Water jets must not get past the joint between a servo motor's rear shield and its encoder cover, and this gasket closes it, 50,000 times a year. Seen along the motor's axis, the cover's rim is 40 mm square with a 1.4 mm wall, rounded R4 at the corners (-1, 1) and (1, -1) and relieved by 7.4 mm at the other two; inside it the shield has a boss 35.4 mm across, with a 5 mm wide post reaching out to (-16, 16) and to (16, -16). Hard stops hold the two faces 1.15 mm apart, and the joint runs at up to about 95 °C.

With the gap held at 1.15 mm, the sheet's thickness sets the squeeze: 1.5 mm of NBR is pressed by 23%. The part is flat, so a steel-rule die cuts it.

The outline follows the cover's rim 0.1 mm inside it. The inner edge follows boss and posts with 0.05 mm of play. The gasket therefore centres itself on the shield and can't slip while the cover is put on. It also fills the band between boss and rim, 2.15 mm wide at the flats, which makes it easier to handle than a ring as thin as the wall. It is narrowest outside the posts, at 1.35 mm. Because it passes outside them, the posts' screw holes lie on the inner side and need their own seal.

CAD program (CadQuery, mm):

```python
"""Cover gasket."""

import math
import cadquery as cq

FRAME = 40
CORNER_R = 4
NOTCH, NOTCH_R = 7.4, 3.7  # room for the head of an M4 cap screw
EDGE_R = 0.6
TIE_OFFSET = FRAME / 2 - CORNER_R
TIE_CORNERS = [(-1, 1), (1, -1)]
MOUNT_CORNERS = [(1, 1), (-1, -1)]
TIE_HOLES = [(u * TIE_OFFSET, v * TIE_OFFSET) for u, v in TIE_CORNERS]
REAR_BOSS_D, POST_D = 35.4, 5
GASKET_T = 1.5


def pads(length, width, radius, height, centres=((0, 0),)):
    return (
        cq.Workplane("XY")
        .pushPoints(centres)
        .rect(length, width)
        .extrude(height)
        .edges("|Z")
        .fillet(radius)
    )


def corner_notches(corners, height, size=NOTCH, radius=NOTCH_R):
    return pads(2 * size, 2 * size, radius, height, [(u * FRAME / 2, v * FRAME / 2) for u, v in corners])


def frame_body(height, inset=0, ear_r=EDGE_R):
    """The body's section: round at the tie screws, relieved behind the mounting holes."""

    def is_ear(edge):
        c = edge.Center()
        return c.x * c.y > 0 and math.isclose(abs(c.x) + abs(c.y), FRAME - NOTCH - 2 * inset, abs_tol=0.01)

    return (
        pads(FRAME - 2 * inset, FRAME - 2 * inset, CORNER_R - inset, height)
        .cut(corner_notches(MOUNT_CORNERS, height, NOTCH + inset, NOTCH_R + inset))
        .edges("|Z")
        .filter(is_ear)
        .fillet(ear_r)
    )


def rear_boss(height, play=0):
    """The encoder seat, with a post for each tie screw."""
    post_d = POST_D + 2 * play
    posts = cq.Workplane("XY").slot2D(math.dist(*TIE_HOLES) + post_d, post_d).extrude(height)
    return (
        cq.Workplane("XY")
        .circle(REAR_BOSS_D / 2 + play)
        .extrude(height)
        .union(posts)
        .edges("|Z")
        .filter(lambda e: math.hypot(e.Center().x, e.Center().y) < REAR_BOSS_D / 2 + 1)
        .fillet(1.5 - play)
        .rotate((0, 0, 0), (0, 0, 1), -45)
    )


result = frame_body(GASKET_T, 0.1).cut(rear_boss(GASKET_T, 0.05))
```
